In a telescoping drone wing, a carbon tube of 17.9 mm outside and 16.0 mm bore slides 300 mm inside another of 20.0 mm bore, and this piece finishes the inner tube's end. It steadies that end in the outer tube, where a 4 g pull-up presses it sideways with up to 410 N, and it stops the wing from being pulled apart: a bush of 18.05 mm bore and 19.95 mm outside, fixed in the outer tube, comes up against it with about 30 N. There is 47 mm of free tube beyond the inner tube's end, air has to pass as the tubes slide, damp gets in, and 120 are needed a year.

The piece is a slider, a stop and a cap in one. A head of 19.8 mm diameter and 17 mm length runs in the 20.0 mm tube with 0.1 mm of clearance all round. Its inner face stands out past the 17.9 mm tube and catches the bush.

That fit has to hold in damp weather, so I turn it from PA12 bar, which hardly swells; head and spigot come from one chucking and run true. Nylon also slides on carbon without scoring it.

The spigot, 15.85 mm across and 12 mm long, is bonded into the inner tube. A 13 mm bore lets air through. If all 410 N acts at the head's far edge, the spigot sees 410 × 17 / 214 mm³ = 33 MPa, below what nylon bar bears, and only in the hardest pull-up.

The model, in FreeCAD:

```python
"""Inner spar plug."""

import FreeCAD as App
import Part
from FreeCAD import Vector

LEAD_IN = 0.4
OVERLAP = 62
BUSH = (18.05, 19.95, 45)
INNER_PLUG = (15.85, 12, 19.8, OVERLAP - BUSH[2], 13)  # spigot d, length, head d, length, bore


def turned(profile):
    """A profile of (radius, z) revolved about z."""
    points = [Vector(r, 0, z) for r, z in profile]
    half = Part.Face(Part.makePolygon(points + points[:1]))
    return half.revolve(Vector(0, 0, 0), Vector(0, 0, 1), 360)


def plug_profile(spigot, depth, head, length, hole):
    return [(hole / 2, -depth), (spigot / 2 - LEAD_IN, -depth), (spigot / 2, LEAD_IN - depth), (spigot / 2, 0), (head / 2, 0),
            (head / 2, length - LEAD_IN), (head / 2 - LEAD_IN, length), (hole / 2, length)]


plug = turned(plug_profile(*INNER_PLUG))

result = plug
Part.show(result)
```
